- The stiff core of a thumb splint. The other hand swings it through 45 degrees, and friction holds it there.
- Datum: the pivot axis; −x along the thumb, z up along the axis from the level of the forearm's centre.
- Pivot: a 7.1 mm post. Below lies a 17 mm friction washer with its top at z = 34.3; above, two 15 mm disc springs press down with about 1200 N.
- End stop: a fixed 3 mm pin, 10.5 mm behind the pivot axis at mid-swing.
- Thumb: a lining keeps the part off the skin. The lining's top is at z = 45.3 from 38 to 64 mm along the thumb, falling to 41.8 at 94 mm.
- A cloth sleeve closes over it, with its inside at z = 50 from 37 to 61 mm and 48 at 75 mm.
- Loads: 22 N sideways at the thumb's pad, 100 mm out; 3.8 N up or down at the same place.
- Dry, sweat nearby. 50 a year.

The height between lining and sleeve is under 5 mm, so the core must be thin and still hold its shape. I use 2.28 mm 6061-T6 sheet, laser cut, rolled and anodised against sweat.

From the washer the strip rises 11 mm to the back of the thumb. The bends are rolled to 26 mm radius. It is 18 mm wide and tapers to 12 mm at the tip, where the moment fades.

Sideways, 22 N × 100 mm bends it on edge: 2.2 N m over 123 mm³ gives 18 MPa. Flat, 3.8 N × 100 mm over 15.6 mm³ gives 24 MPa. Both are far below yield, so the splint keeps its shape.

The head is a 24 mm disc that covers the whole washer, with a 7.35 mm hole that turns freely on the post. A notch in its rim straddles the pin, and the notch's two ends stop the swing at 0 and 45 degrees.

The part in FreeCAD (millimetres):

```python
"""Thumb stay."""

import math
import FreeCAD as App
import Part
from FreeCAD import Vector

THUMB_SEAM_Z = 34
THUMB_SWING = 45
STAY_T = 2.28
STAY_W = 18
STAY_BEND_R = 26
STAY_CORNER_R = 4
THUMB_BASE_Z = 31.5
PIVOT_HEAD_R = 12
PIVOT_D = 7.1
PIVOT_PLAY = 0.25
STOP_D = 3
STOP_R = 10.5
WASHER_T = 0.5
THUMB_STAY_Z = THUMB_BASE_Z + STAY_T + WASHER_T + STAY_T / 2
THUMB_STAY = [(PIVOT_HEAD_R, THUMB_STAY_Z), (-16, THUMB_STAY_Z), (-38, 46.5), (-64, 46.5), (-94, 43)]  # x from the pivot, z
THUMB_STAY_TIP_W = 12
LINING_W = 26
STRIP_END = 0.3


def stay_line(corners, offset):
    """Edges of the bent line, moved sideways by offset."""
    points = [Vector(x, 0, z) for x, z in corners]
    ways = [(b - a).normalize() for a, b in zip(points, points[1:])]
    normals = [Vector(-way.z, 0, way.x) for way in ways]
    edges = []
    start = points[0] + normals[0] * offset
    for i in range(1, len(points) - 1):
        half = ways[i - 1].getAngle(ways[i]) / 2
        reach = STAY_BEND_R * math.tan(half)
        inward = (ways[i] - ways[i - 1]).normalize()
        normal = (normals[i - 1] + normals[i]).normalize()
        bend_start = points[i] - ways[i - 1] * reach + normals[i - 1] * offset
        bend_mid = points[i] + inward * (STAY_BEND_R / math.cos(half) - STAY_BEND_R) + normal * offset
        bend_end = points[i] + ways[i] * reach + normals[i] * offset
        edges.append(Part.LineSegment(start, bend_start).toShape())
        edges.append(Part.Arc(bend_start, bend_mid, bend_end).toShape())
        start = bend_end
    edges.append(Part.LineSegment(start, points[-1] + normals[-1] * offset).toShape())
    return edges


def polar(r, angle):
    return Vector(r * math.cos(math.radians(angle)), r * math.sin(math.radians(angle)), 0)


def thumb_stay_plan(length):
    """From the pivot along -x. The two ends of a notch in its head meet the stop pin."""
    height = 2 * THUMB_SEAM_Z
    up = Vector(0, 0, height)
    outline = [(0, -STAY_W / 2), (0, STAY_W / 2), (THUMB_STAY[2][0], STAY_W / 2), (-length, THUMB_STAY_TIP_W / 2), (-length, -THUMB_STAY_TIP_W / 2), (THUMB_STAY[2][0], -STAY_W / 2)]
    outline = [Vector(x, y, 0) for x, y in outline]
    plan = Part.Face(Part.makePolygon(outline + outline[:1])).extrude(up)
    tip = [e for e in plan.Edges if abs(e.CenterOfMass.x + length) < 1e-4 and abs(e.CenterOfMass.y) > 1]
    plan = plan.makeFillet(STAY_CORNER_R, tip)
    plan = plan.fuse(Part.makeCylinder(PIVOT_HEAD_R, height)).removeSplitter()

    swing = THUMB_SWING / 2
    slot_r = (STOP_D + 0.1) / 2
    inner, outer = STOP_R - slot_r, STOP_R + slot_r
    slot = Part.Wire([
        Part.Arc(polar(outer, -swing), polar(outer, 0), polar(outer, swing)).toShape(),
        Part.Arc(polar(outer, swing), polar(STOP_R, swing) + polar(slot_r, swing + 90), polar(inner, swing)).toShape(),
        Part.Arc(polar(inner, swing), polar(inner, 0), polar(inner, -swing)).toShape(),
        Part.Arc(polar(inner, -swing), polar(STOP_R, -swing) + polar(slot_r, -swing - 90), polar(outer, -swing)).toShape(),
    ])
    plan = plan.cut(Part.Face(slot).extrude(up))

    rim = [polar(r, way * (swing + math.degrees(slot_r / STOP_R))) for way in (-1, 1) for r in (STOP_R, 2 * PIVOT_HEAD_R)]
    plan = plan.cut(Part.Face(Part.makePolygon([rim[0], rim[1], rim[3], rim[2], rim[0]])).extrude(up))
    return plan.cut(Part.makeCylinder((PIVOT_D + PIVOT_PLAY) / 2, height))


corners = THUMB_STAY
thickness = STAY_T
plan = thumb_stay_plan(-THUMB_STAY[-1][0] - STRIP_END)

side = stay_line(corners, thickness / 2)
other_side = stay_line(corners, -thickness / 2)
head_end, tip_end = [Part.makeLine(side[i].Vertexes[i].Point, other_side[i].Vertexes[i].Point) for i in (0, -1)]
profile = Part.Face(Part.Wire(side + [tip_end] + other_side[::-1] + [head_end]))
profile.translate(Vector(0, -LINING_W, 0))
rolled = profile.extrude(Vector(0, 2 * LINING_W, 0))

result = rolled.common(plan).removeSplitter()
Part.show(result)
```
